A relay board has to be mounted on the steel column of a truck, inside a closed housing. Design what goes between them.

Take the middle of the mounting place as datum. The column is 200 wide there, with its edges rounded by 20. It has four M5 threads at 71 to either side and 78 above and below, a pattern made for bought controllers. The board is 110 wide and 80 high, with four M3 holes at 50 to either side and 35 above and below. Its soldered side needs 8 mm of air. The next unit begins 220 above the datum.

The truck shakes on floor joints, but the board is light. It should be possible to build up and test the board on the bench and then fit it as a unit. One per truck, 150 a year.

The two hole patterns don't match, so a flat plate translates one into the other. I make it 164 x 176, which leaves 10 mm or more from the middle of each M5 hole to the edge.

2 mm of galvanised DX51D is stiff enough for a light board. It comes off the laser ready to use, and the zinc saves a coat of paint inside the housing.

Four 4.2 mm holes at the board's pattern take press-in standoffs, 10 long with the plate's thickness, which leave 8 mm of air behind the solder. They stay in the plate, so the board can be screwed on at the bench. The four outer holes are 5.5 for M5. They lie 16 beyond the board's sides and 38 above and below it, where a driver reaches them with the board in place.

The part in OpenSCAD (millimetres):

```openscad
// Board carrier. .

$fn = 96;

SIDES = [-1, 1];
SHEET = 2;
EAR = 12;
COMPUTER = [130, 180];  // length, width
BOARD_HOLES = [100, 70];
STANDOFF_D = 4.2;
CLEAR_5 = 5.5;
eps = 0.1;

module grid(size) {
    for (i = SIDES, j = SIDES)
        translate([i * size[0] / 2, j * size[1] / 2])
            children();
}

// A rectangle with its corners rounded.
module panel(u0, u1, v0, v1, radius) {
    offset(r = radius)
        offset(delta = -radius)
            translate([u0, v0])
                square([u1 - u0, v1 - v0]);
}

module hole(d) {
    translate([0, 0, -eps])
        cylinder(d = d, h = SHEET + 2 * eps);
}

// Where the screws of a bought unit stand on the face that carries it.
module unit_holes(unit) {
    grid([unit[0] + EAR, unit[1] - 24])
        children();
}

difference() {
    linear_extrude(SHEET)
        panel(-82, 82, -88, 88, 4);
    unit_holes(COMPUTER)
        hole(CLEAR_5);
    grid(BOARD_HOLES)
        hole(STANDOFF_D);
}
```
